- A short conductor from a main breaker's lower terminal to a copper cross link; it carries 200 A.
- Datum: the link's M6 bolt. The terminal's M8 bolt is 63 straight above it.
- The tab's back seats on both; the two seats lie in one plane.
- The link is 20 wide and runs crosswise, centred on its bolt.
- Neighbours: the other pole's conductor is centred 35 to one side and is 20 wide. Earthed steel begins 21.5 to the other side, from 54 above the datum. Keep 8 of air to both.
- Needed: 2,000 a year, two in each panel board. Indoor air.

With both seats in one plane, a straight piece of copper flat does the job: sawn to 83, drilled in a jig and deburred.

The section is 20 x 5, so 200 A runs at 2 A/mm². At the 8.4 hole for the M8 terminal 58 mm² is left, which is 3.4 A/mm² over a few millimetres. The width leaves 15 of air to the other pole and 11.5 to the earthed steel.

The ends run 10 past the hole centres. At the link that makes a full 20 x 20 lap; at the terminal it leaves 5.8 of copper round the hole. The M6 hole is 6.6. The copper stays bare, as both ends are bolted contacts.

The model, in FreeCAD:

```python
"""Flat tab."""

import FreeCAD as App
import Part
from FreeCAD import Vector

MAIN_Z = 728
MCCB_TERMINAL_PITCH = 144
BAR_WIDTH, BAR_THICK = 20, 5
LINK_Z = 593
TAB_HOLE, TAB_HOLE_Z = 8.4, MAIN_Z - MCCB_TERMINAL_PITCH / 2  # lug hole for the breaker's M8 terminal
TAB_END_Z = TAB_HOLE_Z + BAR_WIDTH / 2
CLEAR = {3: 3.4, 5: 5.5, 6: 6.6}

strap = Part.makeBox(
    BAR_WIDTH,
    TAB_END_Z - LINK_Z + BAR_WIDTH / 2,
    BAR_THICK,
    Vector(-BAR_WIDTH / 2, -BAR_WIDTH / 2, 0),
)
strap = strap.cut(Part.makeCylinder(CLEAR[6] / 2, BAR_THICK + 2, Vector(0, 0, -1)))
strap = strap.cut(Part.makeCylinder(TAB_HOLE / 2, BAR_THICK + 2, Vector(0, TAB_HOLE_Z - LINK_Z, -1)))

result = strap
Part.show(result)
```
